An enclosure's front ear is held by one M5 screw at the middle hole of a rack unit. This piece receives that screw. It stands on the rail's end wall behind the post, a 2.5 mm steel sheet with a 4.2 mm hole, and passes through a post hole that is 7.1 mm round or 9.5 mm square. The ear must seat 8.5 mm in front of the wall, in one plane with the neighbouring pins, so that tightening doesn't bend it. The piece mustn't turn with the screw. Nothing can hold it from behind once the rail is in the rack. Indoor use; 80,000 pieces a year.

The smaller hole sets the diameter: 6.8 mm passes a 7.1 mm round hole, and a square one too, without an adapter. The body is 8.5 mm long, so the ear is clamped on its end face and not drawn across a gap.

I cold head it from C10C, drill and tap it, and zinc plate it. The M5 thread is 5.5 mm deep. The drilled hole goes 1.2 mm further for the tap's lead and still leaves a closed floor. The wall outside the thread is 0.9 mm.

A 4 mm tail goes through the end wall and is staked to a 5.8 mm head. The heading tool knurls this tail, so the screw can't turn it; it is drawn plain.

The model, in CadQuery:

```python
"""Ear pin."""

from math import radians, tan
import cadquery as cq

RIVET_D = 4
BRACKET_T = 2.5
PIN_L = 8.5
ROOT_D = 6.8
SCREW, SCREW_PITCH, EAR_THREAD = 5, 0.8, 5.5  # M5, its pitch and the thread's depth
STAKE_D, STAKE_K = 5.8, 0.9


def staked_tail(d, head, grip):
    """Half section of a solid tail below its shoulder, as set."""
    return [(0, -grip - STAKE_K), (head / 2, -grip - STAKE_K), (head / 2, -grip), (d / 2, -grip), (d / 2, 0)]


PIN_TAIL = staked_tail(RIVET_D, STAKE_D, BRACKET_T)
EAR_NOSE = [(ROOT_D / 2, 0), (ROOT_D / 2, PIN_L - 0.5), (ROOT_D / 2 - 0.2, PIN_L)]
TAP_DRILL, EAR_FLOOR = SCREW - SCREW_PITCH, PIN_L - EAR_THREAD - 1.5 * SCREW_PITCH
EAR_HOLE = [(SCREW / 2, PIN_L), (SCREW / 2, PIN_L - EAR_THREAD), (TAP_DRILL / 2, PIN_L - EAR_THREAD), (TAP_DRILL / 2, EAR_FLOOR),
            (0, EAR_FLOOR - TAP_DRILL / 2 * tan(radians(31)))]
points = PIN_TAIL + EAR_NOSE + EAR_HOLE

result = cq.Workplane("XZ").polyline(points).close().revolve(360, (0, 0, 0), (0, 1, 0))
```
